- Job: ties four rod feet to a robot arm's elbow axle and carries the elbow's end stop and two sensor boards.
- Datum: middle of the axle; x rear, y across, z up. Axle Ø6 along y. Rotating flanges Ø12 start at y = ±22; they belong to two sectors, whose inner faces lie at y = ±24 and are recessed to ±27.4 over the boards.
- A forearm link 18 wide swings between 8° and 112°, its tail sweeping 20.7 round the axle. At 8° its boss lies below z = −9.5 behind x = 19. Its cross sleeve, Ø12, reaches y = ±17.8 and must enter from below, 30° forward of vertical.
- Stop bar Ø6 × 40 along y at x 16.3, z −6.3; takes 750 N at mid-length.
- Guide rods Ø6 at y = ±16, rising forward at 14.5° on a line through the axle; they end 11 from it.
- Back rods Ø6, upright at x 29, y ±8; feet at z 1. A bracket sits on z = 13.
- Boards 21 × 17 × 1.6, undersides at y = ±23.4, from x 8.5, inserted from the rear.
- Two Ø2.2 leads rise at x 31.5.
- Dry room; 5 a year.

Sockets at odd angles, board slots and a swing space in one piece would take many set-ups to mill, and five a year pay for no mould. I print it in PA12 powder and ream what must fit.

Two cheeks run from y = 10 to 21.8, which leaves 1 mm beside the link. Behind a 21.5 mm radius a bridge joins them, with its underside at z = −8.5 to clear the link's boss. A 13 mm wide way lets the sleeve in from below and leaves 3.8 mm ears, reamed in one pass for the axle.

The stop bar bears on 10 mm of each cheek: 375 N / (6 × 10) = 6 MPa, which nylon takes. Its hole runs right through, and the boards cover both mouths.

The rod sockets are Ø6.1 for glue, 14 mm deep for the guide rods and 12 mm for the back rods, with countersunk mouths. Each board slides between rails and is held by one screw.

The part in CadQuery (millimetres):

```python
"""Yoke. Fits the axle between the sectors. It takes the feet of the guide rods and back rods, and carries the sensors and the stop bar."""

import math
import cadquery as cq

NEAR, FAR = -1, 1
SIDES = {"near": NEAR, "far": FAR}
LEAD_IN, GLUE_GAP = 0.4, 0.1
PRINT_PLAY = 0.35  # of seats in printed nylon that aren't drilled or reamed
TAPPING_PILOT = 1.7  # for ST2.2 screws in nylon
ROD_D = 6
GUIDE_AT = (-55, 16)
BACK_AT = (29, 8)
GUIDE_LEG_ANGLE = 14.5
GUIDE_LEG_END = 11
BACK_ROD_FOOT = 1
AXLE_D = 6
YOKE_TOP, YOKE_BOTTOM, YOKE_REAR, YOKE_REAR_R = 13, 20, 33, (5.5, 27)
CHEEK_Y, CHEEK_R, EAR_Y = (10, 21.8), 10, 18
LINK_ROOM, BRIDGE_DEPTH, SLEEVE_WAY, ENTRY_FLEXION = 21.5, 8.5, 13, 30  # the centre link enters the yoke at this flexion
STOP_BAR, STOP_R, STOP_ANGLE = (6, 40), 17.5, 21  # across the yoke, behind and below the axle; it ends the elbow's travel both ways
SOCKET_D, SOCKET_REACH, SOCKET_W, LEAD_WAY = ROD_D + GLUE_GAP, 25, 12, 5.6
BOARD_X = 8.5
BOARD_SIZE = (21, 17)
BOARD_T = 1.6
BOARD_Y = 23.4
BOARD_HOLE = (18, 5.2)
BOARD_RAIL = (1.5, 0.8)
CLAMP_LOBE_R = 5.5
CLAMP_FRONT = 15
CLAMP_LEAD_X = 31.5
SECTOR_Y = 24


def sin(degrees):
    return math.sin(math.radians(degrees))


def cos(degrees):
    return math.cos(math.radians(degrees))


def polar(radius, angle):
    return radius * cos(angle), radius * sin(angle)


def both(x, y):
    return (x, -y), (x, y)


def across(half_width):
    """Side view plane at the far end of a feature that is centred across the yoke."""
    return cq.Workplane("XZ", origin=(0, half_width, 0))


def board_place(side):
    """The board's underside on the yoke's cheek, x to the rear, parts outward."""
    return cq.Workplane(cq.Plane(origin=(BOARD_X, side * BOARD_Y, 0), xDir=(1, 0, 0), normal=(0, side, 0)))


def link_room():
    """Side view of the room in which the centre link swings; a bridge is left between the cheeks at the rear."""
    return (
        cq.Sketch()
        .circle(LINK_ROOM)
        .push([(CLAMP_FRONT - YOKE_REAR, 0)])
        .rect(2 * YOKE_REAR, 2 * YOKE_REAR)
        .push([(YOKE_REAR / 2, -BRIDGE_DEPTH - YOKE_BOTTOM / 2)])
        .rect(YOKE_REAR, YOKE_BOTTOM)
    )


corners = (((-CHEEK_R, YOKE_TOP), CHEEK_R - 1), ((-CHEEK_R, -CHEEK_R / 2), CHEEK_R - 1), ((0, -YOKE_BOTTOM), 4),
           ((YOKE_REAR, -YOKE_BOTTOM), YOKE_REAR_R[1]), ((YOKE_REAR, YOKE_TOP), YOKE_REAR_R[0]))
pocket = BOARD_SIZE[1] + PRINT_PLAY


def cheeks(half_width):
    """The yoke's rounded outline, as a solid block."""
    block = across(half_width).polyline([at for at, _ in corners]).close().extrude(2 * half_width)
    for (x, z), radius in corners:
        block = block.edges(cq.selectors.NearestToPointSelector((x, 0, z))).fillet(radius)
    return block


guide_legs = (
    cq.Workplane("XY")
    .box(SOCKET_REACH, 2 * CHEEK_Y[1], SOCKET_W)
    .translate((-SOCKET_REACH / 2, 0, 0))
    .rotate((0, 0, 0), (0, 1, 0), GUIDE_LEG_ANGLE)
)
# seats of the boards
seats = cheeks(BOARD_Y + BOARD_RAIL[1]).intersect(
    cq.Workplane("XY", origin=(BOARD_X, 0, 0))
    .box(YOKE_REAR, 2 * YOKE_REAR, pocket + 2 * BOARD_RAIL[0], centered=(False, True, True))
)
yoke = cheeks(CHEEK_Y[1]).union(guide_legs).union(seats)

yoke = yoke.cut(across(CHEEK_Y[0]).placeSketch(link_room()).extrude(2 * CHEEK_Y[0]))
yoke = yoke.cut(
    across(SECTOR_Y + 1)
    .pushPoints([polar(STOP_R, -STOP_ANGLE)])
    .circle((STOP_BAR[0] + GLUE_GAP) / 2)
    .extrude(2 * SECTOR_Y + 2)
)
# way of the link's sleeve, between the ears
yoke = yoke.cut(
    across(EAR_Y)
    .pushPoints([polar(YOKE_BOTTOM, 270 - ENTRY_FLEXION)])
    .slot2D(2 * YOKE_BOTTOM + SLEEVE_WAY, SLEEVE_WAY, 270 - ENTRY_FLEXION)
    .extrude(2 * EAR_Y)
)

for side in SIDES.values():
    # the board slides in from the rear, behind the sector
    yoke = yoke.cut(board_place(side).box(YOKE_REAR, pocket, BOARD_T, centered=(False, True, False)))
    yoke = yoke.cut(board_place(side).pushPoints([BOARD_HOLE]).circle(TAPPING_PILOT / 2).extrude(-6))

yoke = yoke.union(
    cq.Workplane("XY", origin=(0, 0, YOKE_TOP))
    .pushPoints(both(*BACK_AT))
    .circle(CLAMP_LOBE_R)
    .extrude(-(YOKE_TOP - BACK_ROD_FOOT + 2))
)

# sockets of the guide rods and back rods
leg = cq.Vector(-cos(GUIDE_LEG_ANGLE), 0, sin(GUIDE_LEG_ANGLE))
yoke = (
    yoke
    .copyWorkplane(cq.Workplane(cq.Plane(origin=leg * SOCKET_REACH, xDir=(0, 1, 0), normal=leg)))
    .pushPoints([(y, 0) for _, y in both(*GUIDE_AT)])
    .cskHole(SOCKET_D, SOCKET_D + 2 * LEAD_IN, 90, depth=SOCKET_REACH - GUIDE_LEG_END)
    .copyWorkplane(cq.Workplane("XY", origin=(0, 0, YOKE_TOP)))
    .pushPoints(both(*BACK_AT))
    .cskHole(SOCKET_D, SOCKET_D + 2 * LEAD_IN, 90, depth=YOKE_TOP - BACK_ROD_FOOT)
)

# way for the sensor leads
yoke = yoke.cut(
    cq.Workplane("XY", origin=(CLAMP_LEAD_X - 2, 0, 0))
    .box(YOKE_REAR, LEAD_WAY, 2 * YOKE_REAR, centered=(False, True, True))
)
yoke = yoke.cut(across(CHEEK_Y[1]).circle(AXLE_D / 2).extrude(2 * CHEEK_Y[1]))

result = yoke
```
